Foot weight of a lit pedestal, carrying all above it. One a year; at least 5 kg, balanced within 10 mm. Datum: pedestal axis and plate underside; bearings anticlockwise from +X.

- Lies on a wooden ring of 250 bore, inside a 291 wall.
- A 100 mm tube stands on it and draws air through it.
- M6 rods, radius 42, at 30°, 150°, 270°: 1400 N each.
- M4 screws: radius 41 at 0°, 180°; radius 122 at 0°, 60°, 120°, 180°, 240°, 310°.
- A 76 x 42 board passes down, long side tangential, centred at radius 82, 140°. Its cover takes M4s 98 apart.
- A 64 wide socket plate stands against a face at y = 106, on M4s 40 apart, 7.5 high. Its 19 mm socket, centred 20 high, reaches 7.5 behind; its solder cups reach 12, and pass 1.5 above the plate.
- A 4.5 mm cable dips under the tube, y = 30 to 69.
- M10 cap screws, radius 97, at 55°, 200°, 320°, 2.5 kN each. They stand in the floor before the plate comes.

Weight low down in little height means steel. A 289 disc of S235, 15 thick, fits the wall with 1 mm to spare all round and keeps about 6 kg after its openings. Laser cutting gives the large openings in one go. The M4 and M6 holes, drawn at thread size, are too small for it in 15 mm plate: they are drilled 3.3 and 5 and tapped, and the three seats are milled.

The thickness gives the M6 rods 14 mm of thread, and leaves room for M4 holes in the edge behind the socket plate. The board's window is 82 x 48, 3 mm clear all round. The socket's bay is 65 wide, with a 22 mm notch for the socket's back. A 36 mm hole feeds air to the tube, and an 18 mm slot lets the cable under its wall.

Each floor screw gets a keyhole: 20 for the 16 mm head, then a 12 mm slot over 14° of turn. At its end a seat 18 across and 4 deep takes the head, so the plate can't turn back. Window and bay lie on one side, so two 50 mm holes opposite bring the centre of gravity to about 7 mm from the axis.

CAD program (CadQuery, mm):

```python
"""Ballast. Carries core, rods and inlet. It is set down over the three floor screws, with 31 free under their heads, and turned to the keyholes' ends.
With the top lifted off they are then tightened from above, to 5 N m: each clamps with 2.5 kN, and its head sinks into a seat that bars the turn back."""

import math

import cadquery as cq

FRONT = -90
FLOOR_GAP = 3  # under the base wall
POST_R = 122
POST_BEARINGS = (0, 60, 120, 180, 240, 310)
BALLAST_D, BALLAST_T, BALLAST_VENT = 289, 15, 36
TRIM_D, TRIM_R, TRIMS = 50, 88, (270, 350)  # holes that balance the hatch's window and the inlet's bay
ANCHORS, ANCHOR_R = (55, 200, 320), 97  # bearings of the site's three floor screws, ISO 4762 M10x40 in drop-in anchors, clear of hatch and bay
ANCHOR_HEAD, ANCHOR_SLOT, ANCHOR_TURN, ANCHOR_SEAT_D, ANCHOR_SEAT = 20, 12, 14, 18, 4  # their keyholes, each with a sunk seat for the head at its end
HARNESS_SLOT_W, HARNESS_SLOT_END = 18, 76
FOOT_RING_T = 12
RODS = 3
ROD_R = 42
ROD_CLOCK = 30
HUB_SCREW_R = 41
INLET_Y = 106
INLET_Z = 35
INLET_L = 64
INLET_PLAY = 0.5
INLET_SCREWS, INLET_TAP, INLET_DRILL, INLET_NOTCH_W, INLET_NOTCH_L = 40, 10, 13, 22, 10
HATCH_SCREWS = 98
WINDOW_PLAY = 3
HATCH_CORNER = 4
POWER_L, POWER_W, POWER_R, POWER = 76, 42, 82, 140
BALLAST_Z = FLOOR_GAP + FOOT_RING_T


def facing(bearing):
    """The frame of whatever faces outward at that bearing: its -y points out, its x runs round."""
    return cq.Location((0, 0, 0), (0, 0, 1), bearing - FRONT)


def polar(radius, bearing):
    a = math.radians(bearing)
    return (radius * math.cos(a), radius * math.sin(a))


def ring_of(count, radius, clock=0):
    return [polar(radius, clock + k * 360 / count) for k in range(count)]


POST_AT = [polar(POST_R, a) for a in POST_BEARINGS]
ROD_AT = ring_of(RODS, ROD_R, clock=ROD_CLOCK)
HUB_SCREW_AT = ring_of(2, HUB_SCREW_R)
ANCHOR_AT = [polar(ANCHOR_R, a) for a in ANCHORS]
POWER_AT = facing(POWER) * cq.Location((0, -POWER_R, 0))
HATCH_SCREW_AT = [(POWER_AT * cq.Location((x, 0, 0))).toTuple()[0][:2] for x in (-HATCH_SCREWS / 2, HATCH_SCREWS / 2)]
INLET_TAP_AT = [(-INLET_SCREWS / 2, 0), (INLET_SCREWS / 2, 0)]

# the inlet's bay, and room for the socket
bay = (
    cq.Workplane("XY", origin=(0, INLET_Y, 0))
    .box(INLET_L + 2 * INLET_PLAY, BALLAST_D, BALLAST_T, centered=(True, False, False))
    .edges("|Z")
    .fillet(HATCH_CORNER)
)
notch = (
    cq.Workplane("XY", origin=(0, INLET_Y, 0))
    .box(INLET_NOTCH_W, 2 * INLET_NOTCH_L, BALLAST_T, centered=(True, True, False))
    .edges("|Z")
    .fillet(HATCH_CORNER)
)

# the harness dips under the core here
harness_slot = (
    cq.Workplane("XY", origin=(0, HARNESS_SLOT_END / 2, 0))
    .slot2D(HARNESS_SLOT_END, HARNESS_SLOT_W, 90)
    .extrude(BALLAST_T)
)

window = (
    cq.Workplane("XY")
    .box(POWER_L + 2 * WINDOW_PLAY, POWER_W + 2 * WINDOW_PLAY, BALLAST_T, centered=(True, True, False))
    .edges("|Z")
    .fillet(HATCH_CORNER)
)
window = cq.Workplane(obj=window.val().moved(POWER_AT))

slot_inner, slot_outer = ANCHOR_R - ANCHOR_SLOT / 2, ANCHOR_R + ANCHOR_SLOT / 2
turn = (
    cq.Workplane("XY")
    .moveTo(*polar(slot_outer, -ANCHOR_TURN))
    .threePointArc(polar(slot_outer, -ANCHOR_TURN / 2), polar(slot_outer, 0))
    .tangentArcPoint(polar(slot_inner, 0), relative=False)
    .threePointArc(polar(slot_inner, -ANCHOR_TURN / 2), polar(slot_inner, -ANCHOR_TURN))
    .tangentArcPoint(polar(slot_outer, -ANCHOR_TURN), relative=False)
    .close()
    .extrude(BALLAST_T)
)

ballast = (
    cq.Workplane("XY")
    .circle(BALLAST_D / 2)
    .circle(BALLAST_VENT / 2)  # air inlet of the core
    .extrude(BALLAST_T)
    .cut(bay)
    .cut(notch)
    .cut(harness_slot)
    .cut(window)
)
for a in ANCHORS:
    ballast = ballast.cut(turn.rotate((0, 0, 0), (0, 0, 1), a))

ballast = (
    ballast.faces(">Z")
    .workplane(origin=(0, 0, 0))
    .pushPoints([polar(ANCHOR_R, a - ANCHOR_TURN) for a in ANCHORS])
    .hole(ANCHOR_HEAD)
    .pushPoints([polar(TRIM_R, a) for a in TRIMS])
    .hole(TRIM_D)
    .pushPoints(ROD_AT)
    .hole(6)
    .pushPoints(POST_AT + HATCH_SCREW_AT + HUB_SCREW_AT)
    .hole(4)
    .pushPoints(ANCHOR_AT)
    .hole(ANCHOR_SEAT_D, ANCHOR_SEAT)
)

inlet_face = cq.Workplane("XZ", origin=(0, INLET_Y, BALLAST_T / 2))
ballast = ballast.cut(inlet_face.pushPoints(INLET_TAP_AT).circle(2).extrude(INLET_TAP))  # M4
ballast = ballast.cut(inlet_face.pushPoints(INLET_TAP_AT).circle(1.65).extrude(INLET_DRILL))

result = ballast
```
